Each leg of a folding stand is a pair of bars with its joints between them. Two legs a stand, 20,000 stands: 80,000 bars a year, and one shape for both sides would help.

Measure along the leg from the top pivot, and sideways from the pair's middle plane.
- At 0: a lug 6 mm thick, on a 5 mm rivet.
- At 176 mm: a stay 3 mm thick, on a 5 mm rivet.
- At the lower end: a rubber foot pushed over both bars together. Its pocket takes a tip 16 mm wide and 6 mm thick, covers the last 33 mm and ends at 440 mm.

Both rivets are pivots. Set up, the leg stands 33.5 degrees from vertical and meets the floor 248 mm out from the top pivot. On an uneven floor the foot carries up to 150 N. People also knock the legs sideways. Indoor use, bright finish to match the column.

At 80,000 a year this is a progressive-die part: 3 mm steel DC01, 16 mm wide, pierced, joggled and cut off, then polished and chromed.

The bar steps sideways to suit each joint. Its inner face is 3.1 mm from the middle at the lug and 1.6 mm at the stay, which leaves 0.1 mm a side for free turning. At the tip it lies on the middle plane, so two bars make the 6 mm that the foot takes. Turned over, the same bar serves the other side.

The stay's hole sees the most bending. The foot's lever is 248 − 97 = 151 mm, so 150 N gives 22.7 N m. Two bars with 5.2 mm holes have 247 mm³, hence 92 MPa, about two thirds of the lowest yield of this steel.

Between the joints the bars bow out to 10.5 mm from the middle, which braces those stretches against sideways knocks.

The part in CadQuery (millimetres):

```python
"""Leg bar. Along x from the top pivot; z = 0 is the middle of the pair."""

import math

import cadquery as cq

RIVET_HOLE = 5.2
LEG_W = 16
LEG_T = 3
LEG_BEND = 4
KNEE = 176
LEG_L = 432
TOP_FLAT, KNEE_FLAT, LEG_BOW = 4.6, 3.1, 10.5  # from the middle of a leg to the middle of each bar
LEG_PATH = [(-LEG_W / 2, TOP_FLAT), (13, TOP_FLAT), (31, LEG_BOW), (148, LEG_BOW), (164, KNEE_FLAT), (188, KNEE_FLAT), (206, LEG_BOW), (355, LEG_BOW),
            (395, LEG_T / 2), (LEG_L + LEG_W / 2, LEG_T / 2)]

# middle line of the bar, with an arc at each bend
path = cq.Workplane("XZ").moveTo(*LEG_PATH[0])
for before, corner, after in zip(LEG_PATH, LEG_PATH[1:], LEG_PATH[2:]):
    p = cq.Vector(*corner)
    back = (cq.Vector(*before) - p).normalized()
    ahead = (cq.Vector(*after) - p).normalized()
    setback = (LEG_BEND + LEG_T / 2) / math.tan(back.getAngle(ahead) / 2)
    start = p + back * setback
    end = p + ahead * setback
    path = path.lineTo(start.x, start.y).tangentArcPoint((end.x, end.y), relative=False)
path = path.lineTo(*LEG_PATH[-1]).wire()

outline = (
    cq.Workplane("XY")
    .pushPoints([(LEG_L / 2, 0)])
    .slot2D(LEG_L + LEG_W, LEG_W)
    .pushPoints([(0, 0), (KNEE, 0)])
    .circle(RIVET_HOLE / 2)
    .extrude(LEG_W, both=True)
)

bar = (
    cq.Workplane("YZ", origin=(LEG_PATH[0][0], 0, TOP_FLAT))
    .rect(LEG_W, LEG_T)
    .sweep(path)
    .intersect(outline)
)

result = bar
```
